A linear axis needs its ball screw covered from above while the carriage travels underneath. Two fixed blocks with level tops, 22 and 16 mm long, stand 552 mm apart, face to face; each has two M3 threads midway along its length, 16 mm to each side of the screw. The carriage passes round the cover: its middle runs 1 mm below the level of the block tops, its two wings rise 46 mm apart, and the plate on the wings runs 5 mm above that level and passes over one block's screws at the end of the stroke. The air is factory air with some dust. Ten a year are enough.

The cover lives in a slot between moving surfaces, so it is one flat strip of 5052 aluminium, laser-cut and anodised: 590 x 44 x 2 mm. The length runs from end to end of the two blocks. The width leaves 1 mm to each wing.

The height is the tight direction. A 2 mm strip with button-head M3 screws, 1.65 mm high, leaves 1.35 mm under the plate that passes over them.

Sag is the other limit, since the carriage's middle runs only 1 mm below. Held flat at both ends, the strip sags about 0.3 mm under its own weight over 552 mm. If its ends merely rested on the blocks, the sag would be about 1.4 mm and it would rub. So each end has two screws that press it onto the full length of its block, and they must be kept tight. The strip must also be cut from flat sheet.

CAD program (build123d, mm):

```python
"""X top cover."""

from types import SimpleNamespace
from build123d import *

CLEAR = {3: 3.4, 4: 4.5, 5: 5.5, 6: 6.6, 8: 9, 10: 11}
BED_W = 100
STAGE_W = 70
STAGE_BASE_T = 12
TOP_COVER_W = 44
TOP_COVER_T = 2
SLIDER_L = 112
END_ROOM = 20
LIMIT_TRIP = 2
RAIL_PITCH = 40
RAIL_ROWS = 23
CARRIAGE_BLOCK = 38
RAIL_SEAT_R = 5
CARRIAGE_X = 28
BLOCK_L = 22
END_BLOCK_L = 16
TOP_SCREW_Y = 16
LIMIT_SCREW = 13
GROOVE_Y = 27.5
LIMIT_AT = END_ROOM - LIMIT_TRIP + SLIDER_L / 2 - CARRIAGE_X - CARRIAGE_BLOCK / 2


def stage(stroke, drawn, screw, stack, watts, torque, width, mounts, mount_y, dowels, elbow):
    """The sizes of the linear axis. The cover uses only span, between the two blocks, and blocks, their middles; both count from the inner face of the 22 mm block."""
    span = stroke + SLIDER_L + 2 * END_ROOM
    rail = span - 2 * RAIL_SEAT_R
    holes = int((rail - 16) // RAIL_PITCH) + 1
    return SimpleNamespace(stroke=stroke, drawn=drawn, screw=screw, stack=stack, watts=watts, torque=torque, width=width, dowels=dowels, elbow=elbow, span=span, rail=rail,
                           slider=END_ROOM + SLIDER_L / 2 + drawn, mounts=[(x, j * mount_y) for x in mounts for j in (-1, 1)],
                           rail_holes=[(span / 2 + (k - (holes - 1) / 2) * RAIL_PITCH, j * RAIL_ROWS / 2) for k in range(holes) for j in (-1, 1)],
                           limits=[(LIMIT_AT - LIMIT_SCREW, -GROOVE_Y), (span - LIMIT_AT - LIMIT_SCREW, GROOVE_Y)],
                           blocks=(-BLOCK_L / 2, span + END_BLOCK_L / 2), skirt=STAGE_BASE_T if width > STAGE_W else 0)


X_STAGE = stage(stroke=400, drawn=357, screw=15, stack=28, watts=200, torque=0.64, width=BED_W, mounts=(10, 170, 330, 490), mount_y=44, dowels=[(50, -44), (450, 44)], elbow=30)


def flat(w, h, t, drilled=(), centre=(0, 0), r=0):
    """A plate on z = 0 with through holes, given as (points, diameter)."""
    with BuildPart() as plate:
        with BuildSketch():
            with Locations(centre):
                RectangleRounded(w, h, r) if r else Rectangle(w, h)
            for points, d in drilled:
                with Locations(*points):
                    Circle(d / 2, mode=Mode.SUBTRACT)
        extrude(amount=t)
    return plate.part


s = X_STAGE

result = flat(BLOCK_L + s.span + END_BLOCK_L, TOP_COVER_W, TOP_COVER_T, [([(x, j * TOP_SCREW_Y) for x in s.blocks for j in (-1, 1)], CLEAR[3])], ((s.span + END_BLOCK_L - BLOCK_L) / 2, 0), 1)
```
